An overview scanner looks down on the work from beside a gantry's boom. This part holds it out from the boom's side.

- It starts at an upright steel foot plate, to which it may be welded.
- The scanner weighs 3.5 kg and hangs underneath. Its flat top is 66 mm wide and runs from 20 to 552 mm out from the foot plate.
- The scanner has two upward-facing M6 threads on its centre line, 120 and 420 mm from the foot plate.
- It must come off without disturbing the bracket. A fitter can reach from above.
- The gantry may stop at 9 m/s², and the view should not shake.
- One for each gantry, 50 a year, in welding dust.

Square tube resists bending both ways and twist, and its flat underside seats the scanner. A 60 x 60 x 3 mm tube in S235, sawn to 540 mm, supports nearly the scanner's full length. With I of about 350,000 mm⁴, the scanner's 34 N bends it by about 0.01 mm.

The screws have to clamp only the lower wall, because tightening across the hollow would squeeze the tube. The lower wall therefore has 6.6 mm holes at 120 and 420 mm. Straight above them the upper wall has 13 mm holes, through which the 10 mm head of an M6 socket screw passes with its key.

Both pairs are drilled in line in one jig. The scanner can then be taken down from above while the welded bracket stays in place.

The model, in FreeCAD:

```python
"""Scanner arm. It runs out along z from the foot plate's face at z = 0; y is up."""

import FreeCAD as App
import Part
from FreeCAD import Vector

EY = Vector(0, 1, 0)


def grid(xs, ys, zs):
    """A point for each x, y and z; each is one number or several."""
    xs, ys, zs = [v if isinstance(v, (tuple, list)) else (v,) for v in (xs, ys, zs)]
    return [Vector(x, y, z) for x in xs for y in ys for z in zs]


def row(count, pitch, middle=0):
    return [middle + (k - (count - 1) / 2) * pitch for k in range(count)]


def pair(pitch, middle=0):
    return row(2, pitch, middle)


CLEAR = {3: 3.4, 4: 4.5, 5: 5.5, 6: 6.6, 8: 9, 10: 11, 12: 13.5, 16: 17.5, 20: 22}
MAST = 60
TUBE_WALL = 3
SCANNER_REACH = 540


def bosses(points, way, d, height):
    """Cylinders that rise from the points."""
    return [Part.makeCylinder(d / 2, height, p, way) for p in points]


def holes(shape, points, way, d, depth):
    """Holes into a face that looks that way."""
    return shape.cut(bosses(points, -way, d, depth))


def shifted(points, by):
    return [p + by for p in points]


def rounded_bar(w, h, radius, length):
    """A bar along z with its long edges rounded."""
    bar = Part.makeBox(w, h, length, Vector(-w / 2, -h / 2, 0))
    return bar.makeFillet(radius, [e for e in bar.Edges if e.BoundBox.ZLength > length / 2])


def hollow_section(w, h, wall, length):
    """EN 10219 tube."""
    outer = rounded_bar(w, h, 2 * wall, length)
    inner = rounded_bar(w - 2 * wall, h - 2 * wall, wall, length)
    return outer.cut(inner)


SCANNER_BOLTS = grid(0, MAST / 2, pair(300, SCANNER_REACH / 2))

part = hollow_section(MAST, MAST, TUBE_WALL, SCANNER_REACH)
part = holes(part, shifted(SCANNER_BOLTS, -EY * MAST), -EY, CLEAR[6], TUBE_WALL)
part = holes(part, SCANNER_BOLTS, EY, 13, TUBE_WALL)  # the screws go in through these

result = part
Part.show(result)
```
